Background: on a screwdriving robot, a changeable fixture plate stands on a moving table, carried by one of these spacers near each end. Datum: the spacer's locating dowel.

- Dowel, 6 diameter, runs from table to plate and locates them; two M5 x 20 screws at x = ±15 on the same line pass down into threads in the 8 thick table. Under the heads the plate is 4.5 thick.
- A clamp bracket's foot hangs 7 below the plate, 37 or more inward from the dowel line, and must not touch the table.
- The table's edge is 16 outside the rear dowel line and 20 outside the front one. The plate reaches x = -70 and 43.
- Load: 13 kg on two spacers, moving at 600 mm/s.
- Left and right tables are mirrored; one stock item must serve all places. 1,200 a year.

Height comes first. The bracket's foot needs more than 7, so the spacer is 8 thick, which leaves 1 mm over the table. The M5 x 20 screw then passes 4.5 + 8 and still has 7.5 of thread in the table.

To support the plate widely, the bearing bar is set outward from the dowel line: 12 wide and 86 long, its outer edge 16 from the dowel. That is flush with the table at the rear and 4 inside it at the front. A lug 44 wide reaches back from the bar to take the screws and the dowel.

The outline isn't symmetrical, but both faces are plain and all holes run straight through. Turned over, the same piece fits the mirrored table. The dowel hole is 6.6, so the spacer doesn't fight the plate and table over location.

It is milled from 6061 plate, since both faces set the fixture's level. Stress is negligible at 65 N each.

The model, in build123d:

```python
"""Riser. Either face may lie on top."""

from build123d import *

UP = (0, 0, 1)
CUT = Mode.SUBTRACT


def grid(xs, ys, zs):
    return [(x, y, z) for x in xs for y in ys for z in zs]


def pair(half, middle=0):
    return (middle - half, middle + half)


PITCH = {2.5: 0.45, 3: 0.5, 4: 0.7, 5: 0.8, 6: 1, 8: 1.25, 10: 1.5}
CLEAR = {2.5: 2.9, 3: 3.4, 4: 4.5, 5: 5.5, 6: 6.6, 8: 9}
COUNTERBORE = {2.5: 5, 3: 6, 4: 8, 5: 10, 8: 14}
COUNTERSINK = {3: 6.8, 4: 9.1, 5: 11.3}
RISER_X, RISER_W, RISER_T = (-49, 37), 12, 8
RISER_LUG = (22, 10)
RISER_SCREW_X = 15
FIXTURE_DOWEL = (6, 24)


def outline(corners, mode=Mode.ADD):
    """A polygon in a sketch; a corner's third number is its radius."""
    with BuildSketch() as shape:
        area = sum(a[0] * b[1] - b[0] * a[1] for a, b in zip(corners, [*corners[1:], corners[0]]))
        Polygon(*[c[:2] for c in (corners if area > 0 else corners[::-1])], align=None)
        for u, v, radius in [c for c in corners if len(c) > 2]:
            fillet(shape.vertices().sort_by_distance((u, v, 0))[0], radius)
    add(shape.sketch, mode=mode)


def turned(profile):
    """A solid of revolution about z from (radius, z) corners."""
    with BuildPart() as part:
        with BuildSketch(Plane.XZ):
            outline(profile)
        revolve(axis=Axis.Z)
    return part.part


def hole(points, way, d, depth, kind="drill", blind=False, head=None, sink=0, pitch=None):
    """Holes that open toward way. kind: drill, ream, bore or tap; head: a counterbore's diameter and depth; sink: the diameter of a 90 degree countersink."""
    r, top = d / 2, 0
    profile = [(0, 0)]
    if head:
        profile, top = [(0, 1), (head[0] / 2, 1), (head[0] / 2, -head[1])], -head[1]
    profile += [(sink / 2, top), (r, top - sink / 2 + r)] if sink else [(r, top)]
    profile.append((r, -depth))
    if blind and kind == "tap":  # the tap drill runs three pitches on
        pitch = pitch or PITCH[d]
        r, depth = (d - pitch) / 2, depth + 3 * pitch
        profile += [(r, 3 * pitch - depth), (r, -depth)]
    profile.append((0, -depth - (0.3 * 2 * r if blind and kind != "bore" else 0)))
    with Locations(*[Plane(p, z_dir=way) for p in points]):
        add(turned(profile), mode=CUT)


def clearance(points, way, m, depth, head=0, sunk=False):
    hole(points, way, CLEAR[m], depth, head=(COUNTERBORE[m], head) if head else None, sink=COUNTERSINK[m] * sunk if sunk else 0)


(lug, reach), half = RISER_LUG, RISER_W / 2
with BuildPart() as part:
    with BuildSketch():
        outline([(RISER_X[0], -reach - half), (RISER_X[1], -reach - half), (RISER_X[1], half - reach), (lug, half - reach, 5.5), (lug, half, 3),
                 (-lug, half, 3), (-lug, half - reach, 5.5), (RISER_X[0], half - reach)])
    extrude(amount=RISER_T / 2, both=True)
    clearance(grid(pair(RISER_SCREW_X), [0], [RISER_T / 2]), UP, 5, RISER_T)
    clearance([(0, 0, RISER_T / 2)], UP, FIXTURE_DOWEL[0], RISER_T)

result = part.part
```
